Each landing leg of a cargo drone stands in a short aluminium tube, and that tube needs a base which bolts up under the body.

Datum is the leg's centre on the base's lower face, x outboard, y toward the nearer end of the aircraft. The tube, 34.9 mm outside with a 3 mm wall, is welded on there and leans 22° from vertical, equally toward +x and +y. The body is flat above, with M5 threads at (19, −19), (−19, −19) and (−19, 19) mm; screws come from below. In a hard landing the foot pushes up with 590 N at x = 197, y = 50 mm. One part should serve all four corners. Stones, mud and rain are normal. 400 a year.

A 590 N push at 197 mm tips the base about its outer edge and pulls each of the two inboard screws with about 1.1 kN. The base must pass that from the tube to the screws without dishing, so I use 6.35 mm plate, about twice the tube's wall. It is 6061-T6, which welds to the tube, and laser-cut, because it is a flat square with three holes.

The square measures 54 mm, with corners rounded to 8 mm. The holes are 5.5 mm and lie 8 mm from the edges. Beside the tube's wall each 9.5 mm screw head keeps at least 3 mm, which leaves room for a small weld. The outer corner has no screw: the leaning tube would block the driver.

The holes are symmetrical about the diagonal in which the leg leans, so the same piece, turned by quarter turns, fits all four corners. It is powder-coated after welding.

The part in FreeCAD (millimetres):

```python
"""Leg flange."""

import FreeCAD as App
import Part
from FreeCAD import Vector

CLEAR = {3: 3.4, 4: 4.5, 5: 5.5, 6: 6.6, 8: 9}
BEAM_X = 217
FLANGE_T, FLANGE_W, FLANGE_SCREW = 6.35, 54, 19
LEG_X, LEG_Y = BEAM_X - FLANGE_SCREW, 330


def pierce(plate, points, d):
    """Cuts round holes through the plate."""
    return plate.cut([Part.makeCylinder(d / 2, FLANGE_T + 2, Vector(x, y, -1)) for x, y in points])


def flange_screws(side, end):
    """Places of one leg's three screws, measured from the middle of the aircraft."""
    return [(side * (LEG_X + a * FLANGE_SCREW), end * (LEG_Y + b * FLANGE_SCREW)) for a, b in ((1, -1), (-1, -1), (-1, 1))]


def flange_blank():
    plate = Part.makeBox(FLANGE_W, FLANGE_W, FLANGE_T, Vector(-FLANGE_W / 2, -FLANGE_W / 2, 0))
    corners = [e for e in plate.Edges if e.BoundBox.ZLength > FLANGE_T / 2]
    plate = plate.makeFillet(8, corners)
    return pierce(plate, [(x - LEG_X, y - LEG_Y) for x, y in flange_screws(1, 1)], CLEAR[5])


result = flange_blank()
Part.show(result)
```
